A delivery robot's 7 kg battery, 220 mm across, 168 mm long and 170 mm high, rides on a tray that closes the chassis from below and comes down with it for renewal. From the floor and the robot's centre, the chassis flanges have their undersides 78.3 mm up, reach from 148 to 176 mm out and are 152 mm long, with M6 threads 166 mm out and 55 mm fore and aft; the battery's strap is held by M5 screws 128.5 mm out and 48 mm fore and aft. Kerb lips raise the battery's load to about 340 N, stones and spray hit the underside, at least 60 mm must stay free below, and 60 are needed a year.

The tray spans 332 mm between its screws with the battery in the middle, and a flat sheet would sag. Two lips, 24 mm high over the outside, are bent up along the front and rear edges. They stiffen the span and also fence the battery, with 1.7 mm to spare on each side.

The lips stop 140 mm out so that they clear the chassis sides. From there only flat wings, 152 mm wide, reach under the flanges. That is the weakest section: 170 N x 26 mm on 2.28 mm sheet gives 34 MPa, which is low for 5052-H32.

The blank is laser-cut and bent twice. Clinch nuts take the strap's screws, so nobody holds a nut under the battery. The underside lies 76 mm up. Powder coating covers the sheet, with the nuts' seats masked.

CAD program (build123d, mm):

```python
"""Belly pan."""

from build123d import *

T_SHEET = 2.28
CLEAR = {3: 3.4, 4: 4.5, 5: 5.5, 6: 6.6, 8: 9}  # ISO 273 clearance holes
CLINCH = {4: (5.4, 7.9, 2), 5: (6.4, 8.7, 2), 6: (8.7, 11, 4)}  # self-clinching nuts: shank, body, height
UP = (0, 0, 1)
DOWN = (0, 0, -1)
LEFT = (1, 0, 0)
AFT = (0, 1, 0)
BOTH = (1, -1)
UNDER = (Align.CENTER, Align.CENTER, Align.MAX)
CUT = Mode.SUBTRACT


def at(x, y, z, way=UP):
    """A place whose z axis points the given way."""
    across = LEFT if abs(way[0]) < 1e-6 else Vector(UP).cross(Vector(way))
    return Plane((x, y, z), across, way).location


def moved(places, rise):
    return [p * Pos(0, 0, rise) for p in places]


def holes(places, d, depth, above=0):
    with Locations(*moved(places, above)):
        Cylinder(d / 2, depth + above, align=UNDER, mode=CUT)


def outline(points):
    """A polygon; a third number at a corner rounds it."""
    with BuildSketch() as s:
        with BuildLine():
            Polyline(*[p[:2] for p in points], close=True)
        make_face()
        for x, y, r in (p for p in points if len(p) == 3):
            fillet(s.vertices().sort_by_distance((x, y, 0))[0], r)
    face = s.sketch.face()
    return face if face.normal_at().Z > 0 else -face


def bent(points, t, r=None):
    """The section of bent sheet. The points follow one face, and the metal lies to their left."""
    r, p = r or t, [Vector(q) for q in points]
    lefts = [Vector(UP).cross(b - a).normalized() for a, b in zip(p, p[1:])]
    near, far = [points[0]], [tuple(p[0] + lefts[0] * t)[:2]]
    for corner, a, b in zip(p[1:], lefts, lefts[1:]):
        turns_left = a.cross(b).Z > 0
        near.append((corner.X, corner.Y, r + t * turns_left))
        far.append((*tuple(corner + (a + b) * (t / (1 + a.dot(b))))[:2], r + t * (not turns_left)))
    return outline([*near, points[-1], tuple(p[-1] + lefts[-1] * t)[:2], *far[::-1]])


def prism(face, axis, span, mode=Mode.ADD):
    """Extrudes a section along an axis; it is drawn in (y, z), (x, z) or (x, y)."""
    plane = {"x": Plane.YZ.offset(span[0]), "y": Plane.XZ.offset(-span[0]), "z": Plane.XY.offset(span[0])}[axis]
    extrude(plane * face, span[1] - span[0], dir={"x": LEFT, "y": AFT, "z": UP}[axis], mode=mode)


def rounded(w, h, r, centre=(0, 0)):
    return outline([(centre[0] + a * w / 2, centre[1] + b * h / 2, r) for a, b in ((-1, -1), (1, -1), (1, 1), (-1, 1))])


SIDE_X = 150
FLANGE = 26
PAN_Z = 76
PAN_TOP = PAN_Z + T_SHEET
PAN_HALF, WING_HALF, BATTERY = 88, 76, (220, 168, 170)
PAN_BOLTS = [at(i * (SIDE_X + 16), k * 55, PAN_Z, DOWN) for i in BOTH for k in BOTH]
STRAP_X = BATTERY[0] / 2 + 0.5
STRAP_BOLTS = [at(i * (STRAP_X + 18), k * 48, PAN_TOP + T_SHEET) for i in BOTH for k in BOTH]

with BuildPart() as p:
    prism(bent([(-PAN_HALF, PAN_Z + 24), (-PAN_HALF, PAN_Z), (PAN_HALF, PAN_Z), (PAN_HALF, PAN_Z + 24)], T_SHEET), "x", (-140, 140))
    prism(rounded(2 * (SIDE_X + FLANGE), 2 * WING_HALF, 10), "z", (PAN_Z, PAN_TOP))
    holes(PAN_BOLTS, CLEAR[6], T_SHEET)
    holes(STRAP_BOLTS, CLINCH[5][0], 5)

result = p.part
```
